A stepper motor hangs behind the top of an aluminium post and tensions a belt that runs down from it. I need the piece between motor and post; 20 a year. Measure from the motor's axis.

The motor is a NEMA 23: 56.4 mm square, 38.1 mm pilot 1.6 mm high, four 5.1 mm flange holes on 47.14 mm, shaft 21 mm long. The post is a channel with 4 mm walls. Its rear face is 32 mm wide, with its middle 1.5 mm to one side of the axis, and ends 21 mm above the axis. It has M4 threads 39 and 53 mm below the axis and a 22 mm hole for the pulley. At the top, the end of its 4 mm rear wall is free to push on; from 7.5 mm in, a 3 mm cap covers the post.

The belt runs 13 mm in front of the post's rear face and pulls the shaft down with 76 N. The motor must move 2 mm up or down to set that pull, and then stay. It weighs 0.64 kg and must lose its heat to the post.

A printed plastic hood, 57 mm square inside, slips over the motor from behind and butts on the piece. Two ears, 57 mm apart, reach over the piece's side edges and take M3 screws from both sides, 9 mm below the axis. Salt air.

Heat decides the material: a printed bracket would insulate the motor, so this is 6061, milled from flat bar and anodised. Twenty a year don't pay for a casting tool.

The plate is 6 mm thick. That gives the motor's M4 screws 6 mm of thread and leaves the 21 mm shaft long enough to reach the belt. It is 56.6 mm wide, to go between the hood's ears, with a 38.2 mm bore for the pilot. A 28 mm tab runs down the post and has two slots that allow 4 mm of travel.

Friction under two screws alone shouldn't hold the belt's tension. A lug at the top reaches 10 mm over the post's end, and an M4 jack screw through it pushes on that end. It stands 2.5 mm in from the post's face, so belt and motor, 82 N together, bend the 6 mm lug with only 205 N mm. Even if just 9 mm of the lug's width carry that, it's about 4 MPa, which is little for 6061.

M3 threads in the edges hold the hood. A plate as wide as the 57 mm gap between the ears would leave a printed hood no play; at 56.6 mm there is 0.2 mm on each side.

CAD program (FreeCAD, mm):

```python
"""Motor plate.

The origin lies on the motor's axis, in the face that the motor sits on. z points to the post and y points up, so AFT means up here.
"""

import FreeCAD as App
import Part
from FreeCAD import Vector

LEFT = Vector(1, 0, 0)
AFT = Vector(0, 1, 0)
SIDES = (1, -1)
PLAY = 0.2  # round a printed piece
SLIP = 0.05
LEAD_IN = 0.5
CLEAR = {2.2: 2.6, 2.9: 3.3, 3: 3.4, 3.5: 4, 3.9: 4.3, 4: 4.5, 5: 5.5, 6: 6.6}
STEPPER_PITCH = 47.14
STEPPER_BOSS = (38.1, 1.6)
HOOD = 63
HOOD_WALL = 3
HOOD_SCREW_DROP = 9
HOOD_THREAD = 6
MOTOR_PLATE, MOTOR_PLATE_T, MOTOR_TAB, MOTOR_LUG = HOOD - 2 * (HOOD_WALL + PLAY), 6, (28, 61), (27, 6, 10)  # tab: wide, to its end; lug: from the axis, thick, long
MOTOR_SLOTS = (39, 53)
MOTOR_PLATE_R = 5
TENSION_TRAVEL = 4
JACK_IN = 2.5


def grid(pitch, z=0, y=0):
    return [Vector(a * pitch[0] / 2, y + b * pitch[1] / 2, z) for a in SIDES for b in SIDES]


def holes(seats, d, depth):
    return [Part.makeCylinder(d / 2, depth, at, -out) for at, out in seats]


def bore(seats, d, depth):
    """A hole with a lead-in at its mouth."""
    mouths = [Part.makeCone(d / 2 + LEAD_IN, d / 2, LEAD_IN, at, -out) for at, out in seats]
    return holes(seats, d, depth) + mouths


def slot(y, travel, d, depth):
    r, low, high = d / 2, y - travel / 2, y + travel / 2
    edges = [
        Part.LineSegment(Vector(r, low, 0), Vector(r, high, 0)).toShape(),
        Part.Arc(Vector(r, high, 0), Vector(0, high + r, 0), Vector(-r, high, 0)).toShape(),
        Part.LineSegment(Vector(-r, high, 0), Vector(-r, low, 0)).toShape(),
        Part.Arc(Vector(-r, low, 0), Vector(0, low - r, 0), Vector(r, low, 0)).toShape(),
    ]
    return Part.Face(Part.Wire(edges)).extrude(Vector(0, 0, depth))


# Each seat is a point and the direction out of the work, as a screw's head points.
JACK_SEAT = (Vector(0, MOTOR_LUG[0] + MOTOR_LUG[1], MOTOR_PLATE_T + JACK_IN), AFT)
HOOD_THREADS = [(Vector(side * MOTOR_PLATE / 2, -HOOD_SCREW_DROP, MOTOR_PLATE_T / 2), LEFT * side) for side in SIDES]


def motor_plate_outline():
    """The square under the motor, and the tab that is clamped to the post."""
    (tab_w, tab_end), top, half = MOTOR_TAB, MOTOR_LUG[0] + MOTOR_LUG[1], MOTOR_PLATE / 2
    side = [(tab_w / 2, -tab_end), (tab_w / 2, -half), (half, -half), (half, top)]
    points = [Vector(x, y, 0) for x, y in side + [(-x, y) for x, y in side[::-1]]]
    return Part.Face(Part.makePolygon(points + points[:1]))


start, thickness, length = MOTOR_LUG
plate = motor_plate_outline().extrude(Vector(0, 0, MOTOR_PLATE_T))
# the upright edges of the tab, at its end and at its root
corners = [
    e for e in plate.Edges
    if abs(e.CenterOfMass.z - MOTOR_PLATE_T / 2) < 1e-4 and abs(e.CenterOfMass.x) < MOTOR_TAB[0] / 2 + 1e-4
    and e.BoundBox.ZLength > MOTOR_PLATE_T / 2
]
plate = plate.makeFillet(MOTOR_PLATE_R + 1, corners)
lug = Part.makeBox(MOTOR_PLATE, thickness, MOTOR_PLATE_T + length, Vector(-MOTOR_PLATE / 2, start, 0))
plate = plate.fuse(lug).removeSplitter()

cuts = bore([(Vector(0, 0, 0), Vector(0, 0, -1))], STEPPER_BOSS[0] + 2 * SLIP, MOTOR_PLATE_T)  # NEMA 23
cuts += [Part.makeCylinder(4 / 2, MOTOR_PLATE_T, p) for p in grid((STEPPER_PITCH, STEPPER_PITCH))]
cuts += [slot(-v, TENSION_TRAVEL, CLEAR[4], MOTOR_PLATE_T) for v in MOTOR_SLOTS]
cuts += holes([JACK_SEAT], 4, thickness)
cuts += holes(HOOD_THREADS, 3, HOOD_THREAD)
cuts += holes(HOOD_THREADS, 2.5, HOOD_THREAD + 1.5)
for tool in cuts:
    plate = plate.cut(tool)

result = plate.removeSplitter()
Part.show(result)
```
